- Lets water into the middle of a spray bar on a panel-cleaning machine.
- Heights are from the bar's axis, upwards.
- Spray bar: 6061 tube, 28 mm outside, 2 mm wall, with an 18 mm hole in its top.
- Feed elbow: male G1/4, 9 mm long, with a 22 mm shoulder that seats on the boss.
- A sheet cover is joined to the same tube. Its edge comes to 9.5 mm behind the boss's axis.
- Water up to 10 bar; the joint must stay tight while a hose tugs at the elbow.
- Outdoors.
- One per machine, 300 a year.

A 2 mm tube wall can't hold a G1/4 thread, so the thread needs a body of its own. It is a plain bush turned from 6061 bar, the tube's own alloy, so that it can be welded in.

Its diameter is 17.9 mm: it drops into the 18 mm hole, misses the cover's edge by about 0.5 mm and leaves 2.4 mm of wall round the thread.

It is 16 mm long, from 7 to 23 mm above the bar's axis. The lower end just passes the deepest point of the hole's curved inner edge, at 7.9 mm, so the hole is filled all round. The upper end stands 9 mm above the tube, which leaves room for the weld and for the elbow's shoulder.

The thread runs through and is tapped after welding, since the heat would pull a finished thread out of round.

The part in CadQuery (millimetres):

```python
"""Feed boss, z up. Its origin is in the middle of its lower end, 7 mm above the bar's axis; BOSS_Z counts from the panel's glass, 201 mm below that axis."""

import cadquery as cq

G14 = (13.157, 1.337)
BOSS_D = 18
BOSS_Z = (208, 224)


def tapped_bush(size, d, length, chamfer=0.5):
    return (
        cq.Workplane("XY")
        .circle(d / 2)
        .extrude(length)
        .edges("%CIRCLE")
        .chamfer(chamfer)
        .faces(">Z")
        .workplane()
        .hole(size[0])  # tapped through
    )


def make_feed_boss():
    return tapped_bush(G14, BOSS_D - 0.1, BOSS_Z[1] - BOSS_Z[0])


result = make_feed_boss()
```
